The induction motor of a chain hoist needs the conducting cage of its rotor: bars through the laminated core, joined at both ends.

- Core: 114.2 mm across, 160 mm long, with 28 straight slots.
- Slot, from the axis: a round foot 2.4 mm wide centred at 35 mm, a round head 6.4 mm wide centred at 53.1 mm, straight flanks between them, and an opening 1.5 mm wide to the outside.
- A 38 mm shaft runs through the core and beyond both its ends.
- The finished rotor is pushed through a stator bore of 115 mm.
- There are at least 14 mm of free length beyond each end of the core.
- The stator has a 4-pole and a 12-pole winding. Rated output is 3.5 kW at 1,400 rpm.
- Up to 200 starts an hour, running a third of the time.
- 3,000 a year.

Bars and end rings must form one conductor without joints, so the cage is die-cast straight through the core.

A380 fills the slots well, down to the 2.4 mm foot, but conducts less than half as well as pure aluminium. The deep slots make up for it: each bar has about 100 mm².

The rings carry more current than a bar. With 4 poles and 28 bars it is 1 / (2 sin 12.9°) = 2.25 times as much, which asks for 2.25 x 100 = 225 mm². With 12 poles it is less than a bar's. Each ring is 7 mm high and reaches from 44 to 113 mm in diameter, about 238 mm², so the current is no denser there than in the bars.

The 113 mm covers the bars' heads, which end at 112.6, and stays inside the core's 114.2, so the rings pass the stator. Inside, 44 mm clears the shaft by 3 mm. By reaching that far in, the ring needs only 7 of the 14 mm of length.

The rings taper slightly, to leave the die, and have R1 edges.

The model, in CadQuery:

```python
"""Rotor cage."""

import math
import cadquery as cq

RIB_R = 1


def polar(r, angle):
    return (r * math.cos(math.radians(angle)), r * math.sin(math.radians(angle)))


STATOR_BORE = 115
STACK_L = 160
AIR_GAP = 0.4
BARS = 28
END_RING = (44, 113, 7)
BAR_TOP, BAR_FOOT, BAR_MOUTH = (53.1, 6.4), (35, 2.4), 1.5  # a bar's round ends: from the axis, across; its slot is open to the air gap


def rotor_bars():
    """Deep bars between parallel teeth: the cage's silicon alloy needs more than twice the section of pure aluminium."""
    (top, wide), (foot, narrow) = BAR_TOP, BAR_FOOT
    flank = math.degrees(math.acos((narrow - wide) / 2 / (top - foot)))
    mouth = math.degrees(math.asin(BAR_MOUTH / wide))
    rotor_r = STATOR_BORE / 2 - AIR_GAP
    mouth_x = math.sqrt(rotor_r**2 - (BAR_MOUTH / 2) ** 2)

    foot_x, foot_y = polar(narrow / 2, flank)
    flank_x, flank_y = polar(wide / 2, flank)
    mid_x, mid_y = polar(wide / 2, (flank + mouth) / 2)
    neck_x, neck_y = polar(wide / 2, mouth)

    bar = (
        cq.Workplane("XY")
        .moveTo(foot + foot_x, foot_y)
        .threePointArc((foot - narrow / 2, 0), (foot + foot_x, -foot_y))
        .lineTo(top + flank_x, -flank_y)
        .threePointArc((top + mid_x, -mid_y), (top + neck_x, -neck_y))
        .lineTo(mouth_x, -BAR_MOUTH / 2)
        .threePointArc((rotor_r, 0), (mouth_x, BAR_MOUTH / 2))
        .lineTo(top + neck_x, neck_y)
        .threePointArc((top + mid_x, mid_y), (top + flank_x, flank_y))
        .close()
        .extrude(STACK_L)
        .val()
    )
    return (
        cq.Workplane("XY")
        .polarArray(0, 180 / BARS, 360, BARS)
        .eachpoint(lambda loc: bar.moved(loc))
    )


inside, outside, high = END_RING
ring = (
    cq.Workplane("XZ")
    .polyline([
        (inside / 2, 0),
        (outside / 2, 0),
        ((outside - 1) / 2, -high),
        ((inside + 1) / 2, -high),
    ])
    .close()
    .revolve(360, (0, 0, 0), (0, 1, 0))
    .faces("<Z")
    .edges()
    .fillet(RIB_R)
)

cage = ring.union(rotor_bars()).union(ring.mirror("XY", (0, 0, STACK_L / 2)))

result = cage
```
